This piece is the frame of a micro servo, between a top and a bottom cover. Datum: centre of its top face, x toward the output, z up, in mm.

- Motor, 6 diameter, enters from below: axis x -6.15, front face z -1.2. A 2.1 pinion hub turns above it.
- Potentiometer, 6.4 diameter, motor side squared 4 wide: axis x 5.7, front face z -1.2. Its 1.2 shaft passes upward.
- Two 0.8 gear pins: x 1.45, foot z -1.7; x -2.7, foot z -1.1. They must stand alone during assembly.
- The gears' flat lower faces run at z 0.05 (x -2.7), z 0.1 (x 1.45) and z 0.9 (x 5.7). The wheel at x 1.45 is 6.85 across, with a gate mark in its lower face at radius 1.75. Mesh force between the last two axes: 15 N.
- Covers meet it at z 0 and z -8.2. Screws of 1 pass at (-8.8, -2.95) and (8.8, 2.95).
- A 6 wide circuit board, x -3 to 8.8, needs support at z -11.3.
- A flat lead, 2.4 x 0.8, leaves at +x, z -8.2.
- Opening around it: 20.5 x 8.9.
- 300,000 a year.

Everything hangs from one deck, so a single moulding sets all four axes. I mould it in ABS, parted on the top face: sockets are cored from below, gear rests from above.

The deck is 1.2 thick. The sockets are 6.05 and 6.45 across, straight just under the deck where they centre the parts, then drafted. The motor's hole in the deck is 3.2, which leaves the hub 0.55 all round; the socket alone does the centring.

The pin seats are blind and 0.82 across. Three crush ribs narrow them to 0.77, so they grip a 0.8 pin without a tight bore. Bosses under the deck keep a 1.05 floor below each pin.

The space between the sockets is cored out. Four legs run down beside it to seat the board, two with locating pegs. Dowels in the two corners without screws place the bottom cover, and a lip 0.5 high places the top one. Half the lead's notch is cut in the lower edge.

The model, in CadQuery:

```python
"""Middle case. Here z = 0 is the servo's underside; the top face, the brief's z 0, lies at z = 14.5."""

from math import radians, tan
import cadquery as cq

LENGTH, WIDTH, CORNER_R = 20.2, 8.6, 0.8  # at the upper seam, where the case is widest
DRAFT = 0.5
WALL = 1.05  # of the covers, and of the floor under each gear pin
WHEEL_ROOM_D = 7.2
LOWER_SEAM, UPPER_SEAM = 6.3, 14.5
DECK = 1.2
ROOF = 19.1
SCREW_PITCH = (17.6, 5.9)  # four corners are cored and two diagonal ones used; set in for a wall that fills
SCREW_HOLE = 1.05
SCREW_LEAD_IN = 0.15
BOSS_R = 1.2
DOWEL_D, DOWEL_L = 0.95, 1.2  # on the middle case, in the two free corners of the bottom cover
FIT = 0.05  # play a side where the case pieces locate each other
LIP_H, LIP_T = 0.5, 0.6
LEAD_IN, RIM_LEAD_IN = 0.1, 0.3
OUTPUT_X, PIN_A_X, PIN_B_X, MOTOR_X = 5.7, 1.45, -2.7, -6.15
PIN_D = 0.8
PIN_A_Z = 12.8
PIN_B_Z = 13.4
PIN_FOOT_D = 2
PIN_SEAT_D, PIN_RIBS, PIN_PRESS = 0.82, 3, 0.03  # the seats are never tight; only the crush ribs in the deck press on the pins
BORE_PLAY, END_PLAY = 0.025, 0.05  # running play of the gears, on the diameter and at each face
GEAR_2_Z, GEAR_3_Z = 14.6, 15.4  # the flat side of the wheel
PAD_D = 1.8
REST_D = 2.8
GATE_R = 1.75
GATE_GROOVE_W, GATE_GROOVE_DEPTH = 1.3, 0.4  # in the deck, under the gate mark of gear 2
PINION_ROOM_D = 3.2  # in the deck, round the gate mark on the pinion's hub
CRUSH_R = 0.1
MOTOR_D = 6
SEAT_CORNER = 0.25
POT_D = 6.4
POT_KEY_W = 4
POT_SHAFT_D = 1.2
SEAT_H = 2.5
SEAT_PLAY = 0.05
BAY_X, BAY_W = (-3.4, 1.5), 6.2  # coring between motor and potentiometer; the board's legs merge with its walls
BOARD_T = 0.8
BOARD_Z = 2.4
LEG_X, LEG_W = (-1.6, 1.5), 1.6  # legs of the middle case that the board is seated on
PEG_D = 0.8
PEG_L = 1.2
PEG_TIP = 0.2
LEAD_D = 0.8
LEAD_PINCH = 0.15  # squeeze of the lead's insulation, which relieves the solder joints
DECK_UNDER = UPPER_SEAM - DECK
BOARD_TOP = BOARD_Z + BOARD_T
SCREW_CORNERS = [(s * SCREW_PITCH[0] / 2, s * SCREW_PITCH[1] / 2) for s in (-1, 1)]
FREE_CORNERS = [(x, -y) for x, y in SCREW_CORNERS]
UP, DOWN = cq.Vector(0, 0, 1), cq.Vector(0, 0, -1)


def level(z, x=0):
    """A workplane at height z, centred on x."""
    return cq.Workplane("XY", origin=(x, 0, z))


def lean(height):
    return abs(height) * tan(radians(DRAFT))


def rounded_rect(plane, length, width, radius):
    return plane.rect(length - 2 * radius, width - 2 * radius).offset2D(radius)


def corner_posts(radius):
    """The four corners, filled out to a radius round their screw holes."""
    return (
        level(UPPER_SEAM)
        .rarray(LENGTH, WIDTH, 2, 2)
        .rect(LENGTH - SCREW_PITCH[0] + 2 * radius, WIDTH - SCREW_PITCH[1] + 2 * radius)
        .extrude(LIP_H)
        .edges("|Z")
        .fillet(radius)
    )


def room(inset):
    """The inside of the top cover at its rim, as high as the lip."""
    inside = level(UPPER_SEAM).rect(LENGTH - 2 * (WALL + inset), WIDTH - 2 * (WALL + inset)).extrude(LIP_H)
    return inside.cut(corner_posts(BOSS_R + inset))


def leg_span():
    """Across the case, over the legs and over their pegs; they just enter the bottom cover."""
    return WIDTH - 2 * (lean(UPPER_SEAM - BOARD_TOP) + WALL + FIT)


def lead_in(x, y, z, d, down=False, size=LEAD_IN):
    """The chamfer at the mouth of a hole that runs up from z, or down."""
    return cq.Solid.makeCone(d / 2 + size, d / 2 - size, 2 * size, cq.Vector(x, y, z), DOWN if down else UP)


def peg(d, length):
    """A locating pin with a tapered tip, hanging from z = 0."""
    pin = cq.Solid.makeCone(d / 2, d / 2 - lean(length), length, cq.Vector(0, 0, 0), DOWN)
    return cq.Workplane(obj=pin).faces("<Z").edges().chamfer(PEG_TIP)


def pin_seat(length):
    """The blind hole for a gear pin, with its crush ribs."""
    ribs = (
        cq.Workplane("XY")
        .polarArray((PIN_D - PIN_PRESS) / 2 + CRUSH_R, 0, 360, PIN_RIBS)
        .circle(CRUSH_R)
        .extrude(length)
    )
    return cq.Workplane("XY").circle(PIN_SEAT_D / 2).extrude(length).cut(ribs)


def lead_notch():
    """Half in the middle case, where the lead is laid, and half in the bottom cover, which pinches it."""
    return (
        cq.Workplane("XY")
        .box(2 * WALL, 3 * LEAD_D + 2 * LEAD_PINCH, LEAD_D - LEAD_PINCH)
        .edges("|X")
        .fillet(0.2)
        .translate((LENGTH / 2 - WALL, 0, LOWER_SEAM))
    )


depth = DECK_UNDER - LOWER_SEAM
case = rounded_rect(level(UPPER_SEAM), LENGTH, WIDTH, CORNER_R).extrude(LOWER_SEAM - UPPER_SEAM, taper=DRAFT)

# Bay, and the necks to both sockets; one of them keys the potentiometer
bay = rounded_rect(level(LOWER_SEAM, sum(BAY_X) / 2), BAY_X[1] - BAY_X[0], BAY_W, 0.5).extrude(depth, taper=DRAFT)
necks = level(LOWER_SEAM).rect(OUTPUT_X - MOTOR_X, POT_KEY_W + 2 * (FIT + lean(depth))).extrude(depth, taper=DRAFT)
case = case.cut(bay.union(necks))

# Bosses that put a full wall under both gear pins
for x, z in ((PIN_A_X, PIN_A_Z), (PIN_B_X, PIN_B_Z)):
    case = case.union(level(z - WALL, x).circle(PIN_FOOT_D / 2).extrude(DECK_UNDER - z + WALL))

# Sockets of motor and potentiometer, with draft below their straight seats
for x, d in ((MOTOR_X, MOTOR_D), (OUTPUT_X, POT_D)):
    wall = x + (d + SEAT_PLAY) / 2
    socket = (
        cq.Workplane("XZ")
        .polyline([
            (x, LOWER_SEAM),
            (wall + lean(depth), LOWER_SEAM),
            (wall, DECK_UNDER - SEAT_H),
            (wall, DECK_UNDER - SEAT_CORNER),
            (wall - SEAT_CORNER, DECK_UNDER),
            (x, DECK_UNDER),
        ])
        .close()
        .revolve(360, (x, 0, 0), (x, 1, 0))
    )
    case = case.cut(socket)

# Four legs that seat the board, two of them with a peg
legs = (
    level(DECK_UNDER)
    .pushPoints([(x, s * (leg_span() - WALL) / 2) for x in LEG_X for s in (-1, 1)])
    .rect(LEG_W, WALL + 2 * lean(DECK_UNDER - BOARD_TOP))
    .extrude(BOARD_TOP - DECK_UNDER, taper=DRAFT)
)
case = case.union(legs)
board_peg, dowel = peg(PEG_D, PEG_L), peg(DOWEL_D, DOWEL_L)
for s in (-1, 1):
    case = case.union(board_peg.translate((LEG_X[0], s * (leg_span() - PEG_D) / 2, BOARD_TOP)))

# Dowels that locate the bottom cover
for x, y in FREE_CORNERS:
    case = case.union(dowel.translate((x, y, LOWER_SEAM)))
case = case.cut(lead_notch())

# Lip that locates the top cover, broken for the wheel of gear 2
lip = (
    room(FIT)
    .cut(room(FIT + LIP_T))
    .cut(level(UPPER_SEAM, PIN_A_X).rect(WHEEL_ROOM_D - 1, WIDTH).extrude(LIP_H))
)
case = case.union(lip)

# Rests of gears 2 and 3
case = case.union(level(UPPER_SEAM, PIN_A_X).circle(PAD_D / 2).extrude(GEAR_2_Z - END_PLAY - UPPER_SEAM))
rest_h = GEAR_3_Z - END_PLAY - UPPER_SEAM
rest = (
    level(UPPER_SEAM, OUTPUT_X)
    .circle(REST_D / 2)
    .extrude(rest_h)
    .cut(level(UPPER_SEAM, OUTPUT_X - POT_SHAFT_D / 4 - REST_D / 2).rect(REST_D, REST_D).extrude(rest_h))
)
case = case.union(rest)

# Ring groove in which the gate mark of gear 2 runs free
groove = (
    level(UPPER_SEAM, PIN_A_X)
    .circle(GATE_R + GATE_GROOVE_W / 2)
    .circle(GATE_R - GATE_GROOVE_W / 2)
    .extrude(-GATE_GROOVE_DEPTH)
)
case = case.cut(groove)

# Holes of the four shaft lines; the motor is centred by its seat
for x, d in ((MOTOR_X, PINION_ROOM_D), (OUTPUT_X, POT_SHAFT_D + BORE_PLAY)):
    case = case.cut(level(DECK_UNDER, x).circle(d / 2).extrude(ROOF - DECK_UNDER))
    case = case.cut(lead_in(x, 0, DECK_UNDER, d, size=RIM_LEAD_IN))
for x, z, mouth in ((PIN_A_X, PIN_A_Z, GEAR_2_Z - END_PLAY), (PIN_B_X, PIN_B_Z, UPPER_SEAM)):
    case = case.cut(pin_seat(mouth - z).translate((x, 0, z)))
    case = case.cut(lead_in(x, 0, mouth, PIN_SEAT_D, down=True))

# Screw holes, cored from both ends; the free corners are cored down to their dowels
half, cored = (UPPER_SEAM - LOWER_SEAM) / 2, UPPER_SEAM - LOWER_SEAM - WALL
for x, y in SCREW_CORNERS:
    middle = cq.Vector(x, y, LOWER_SEAM + half)
    for way in (UP, DOWN):
        case = case.cut(cq.Solid.makeCone(SCREW_HOLE / 2, SCREW_HOLE / 2 + lean(half), half, middle, way))
    case = case.cut(lead_in(x, y, LOWER_SEAM, SCREW_HOLE, size=SCREW_LEAD_IN))
for x, y in FREE_CORNERS:
    top = cq.Vector(x, y, UPPER_SEAM)
    case = case.cut(cq.Solid.makeCone(SCREW_HOLE / 2, SCREW_HOLE / 2 - lean(cored), cored, top, DOWN))

result = case
```
